Three equal conductors, for line, earth and neutral, link all outlets of a power strip. Datum: start of the outlet row (x) and the strip's face (depth).

- Current: 16 A at 230 V, in still air of up to 35 °C.
- Schuko contacts: 2.7 mm holes, 38.4 mm deep, from x 16 to 421.
- C13 contacts: open loops with their seat for the conductor's axis 22.5 mm deep, from x 440 to 800.
- Feed: a crimped splice whose inner stop lies at x −5.
- The conductors lie 6.7 mm apart, side by side.
- Every contact is soldered on. Outlets can be threaded on from either end.
- Quantity: 30,000 a year.

Bare copper wire of 2.4 mm passes the 2.7 mm holes with 0.3 mm to spare and leaves 4.3 mm of air between neighbours. Its 4.5 mm² carry 16 A at 3.5 A/mm². Over a length of 817 mm the resistance is about 3.2 mΩ, so each loaded wire gives off at most 0.8 W.

The two banks lie at different depths, and the wire has to step 15.9 mm forward in the 19 mm between them. A joggle at 60° with 4 mm bend radii needs 13.8 mm, which leaves a straight piece at both ends for the nearest contacts. The bent part cannot pass a contact's hole, so the Schuko outlets go on from one end and the C13 outlets from the other.

All three wires are identical: stock wire, straightened, bent twice in one plane and cut. The far end runs 3.5 mm past the last loop.

The model, in FreeCAD:

```python
"""Bus.

x counts from the strip's feed end, so the outlet row starts at x = 244.5 (SCHUKO_START).
The strip's face is z = 0, and depth is negative z.
"""

import math
import FreeCAD as App
import Part
from FreeCAD import Vector

SHELL = 1.5  # wall of the mouldings
FLOAT = 0.3  # room round the buses where they are threaded
SHEET = 1.5
NAME_L, BOX_L, BLANK_L, SHROUD_L = 40, 68, 20, 95
OUTLETS, SCHUKO_PITCH, C13_PITCH = 10, 42.5, 39
BOX_X = SHEET + NAME_L + BOX_L / 2
SHROUD_X = BOX_X + BOX_L / 2 + BLANK_L + SHROUD_L / 2
SCHUKO_START = SHROUD_X + SHROUD_L / 2 + BLANK_L
C13_START = SCHUKO_START + OUTLETS * SCHUKO_PITCH
C13_XS = [C13_START + (i + 0.5) * C13_PITCH for i in range(OUTLETS)]
CARRIER_BACK = -36.5
NOSE_L = 18
C13_BACK = -NOSE_L - SHELL
BUS_D, BUS_R, BUS_JOG, BUS_START = 2.4, 4, 60, SCHUKO_START - 5
SCHUKO_BUS_Z, C13_BUS_Z = CARRIER_BACK - 1.9, C13_BACK - SHELL - BUS_D / 2 - FLOAT
BUS_RUN = (C13_BUS_Z - SCHUKO_BUS_Z) / math.tan(math.radians(BUS_JOG))
BUS_PATH = [
    Vector(BUS_START, 0, SCHUKO_BUS_Z),
    Vector(C13_START + 1, 0, SCHUKO_BUS_Z),
    Vector(C13_START + 1 + BUS_RUN, 0, C13_BUS_Z),
    Vector(C13_XS[-1] + 8, 0, C13_BUS_Z),
]

# Each bend starts and ends this far from its corner
BEND = BUS_R * math.tan(math.radians(BUS_JOG / 2))
BEND_X = BEND * math.cos(math.radians(BUS_JOG))
BEND_Z = BEND * math.sin(math.radians(BUS_JOG))

# From the level end of a bend to the middle of its arc
MID_X = BUS_R * math.sin(math.radians(BUS_JOG / 2))
MID_Z = BUS_R * (1 - math.cos(math.radians(BUS_JOG / 2)))

a1 = BUS_PATH[1] - Vector(BEND, 0, 0)
a2 = BUS_PATH[1] + Vector(BEND_X, 0, BEND_Z)
b1 = BUS_PATH[2] - Vector(BEND_X, 0, BEND_Z)
b2 = BUS_PATH[2] + Vector(BEND, 0, 0)

path = Part.Wire([
    Part.LineSegment(BUS_PATH[0], a1).toShape(),
    Part.Arc(a1, a1 + Vector(MID_X, 0, MID_Z), a2).toShape(),
    Part.LineSegment(a2, b1).toShape(),
    Part.Arc(b1, b2 - Vector(MID_X, 0, MID_Z), b2).toShape(),
    Part.LineSegment(b2, BUS_PATH[3]).toShape(),
])

profile = Part.Wire([Part.makeCircle(BUS_D / 2, BUS_PATH[0], Vector(1, 0, 0))])
bus = path.makePipeShell([profile], True, False)

result = bus
Part.show(result)
```
